One small pin does two jobs in a toy's rotor heads, five to a toy, so 1,000,000 a year. Four are hinge pins. Measured from under the head, each is fixed in a 0.98 mm hole in a nylon bar, 2.5 mm deep. It then crosses a 0.1 mm gap and turns in a blind 1.15 mm hole in an acetal hub, whose floor is at 3.8 mm. A knock on the bar's end, along its length, loads each with 3.5 N sideways. The fifth is pressed across another hub through a 0.98 mm hole, with a 1.8 mm recess for its head. It locks a steel shaft by a notch 1.1 mm wide and 0.3 mm deep. Use is indoors, sometimes in damp air.

A million a year of one simple shape suits cold heading, and C10C is a soft steel made for it. Nickel plating keeps it from rusting in damp rooms.

The shank is 1.0 mm in diameter and 3.6 mm long. That leaves 0.2 mm to the floor of the blind hole, so the head, not the tip, sets the depth. The head is 1.6 mm across and 0.4 mm thick, and fits the recess in the other hub.

A knurl runs from 0.2 to 2.4 mm under the head, where the bar grips. The rest stays plain, because 1.0 mm of it turns in acetal. A small taper at the tip helps it find the hole.

In a knock, 3.5 N acts about 0.6 mm from the bar. That is 2.1 N mm, or 21 MPa, so strength isn't the limit. As a cross pin the same shank fills the notch with 0.1 mm to spare before knurling. The knurl lies in the notch too and takes up part of that, so it must stay under 1.1 mm across its crests.

CAD program (CadQuery, mm):

```python
"""Pivot pin, drawn with its tip at Z = 0 and its head on top; the head's underside is at Z = 3.6. Knurled under its head, where the bar grips it; the knurl is drawn plain, at the diameter before knurling. Its plain tip runs in the hub. A fifth one is the upper hub's cross pin."""

import cadquery as cq

PIVOT_D = 1
PIVOT_L = 3.6
PIVOT_HEAD_D = 1.6
PIVOT_HEAD_T = 0.4
PIVOT_PIN = [(0, 0), (PIVOT_D / 2 - 0.1, 0), (PIVOT_D / 2, 0.15), (PIVOT_D / 2, PIVOT_L), (PIVOT_HEAD_D / 2, PIVOT_L), (PIVOT_HEAD_D / 2, PIVOT_L + PIVOT_HEAD_T - 0.15),
             (PIVOT_HEAD_D / 2 - 0.2, PIVOT_L + PIVOT_HEAD_T), (0, PIVOT_L + PIVOT_HEAD_T)]

result = cq.Workplane("XZ").polyline(PIVOT_PIN).close().revolve(360, (0, 0), (0, 1))
```
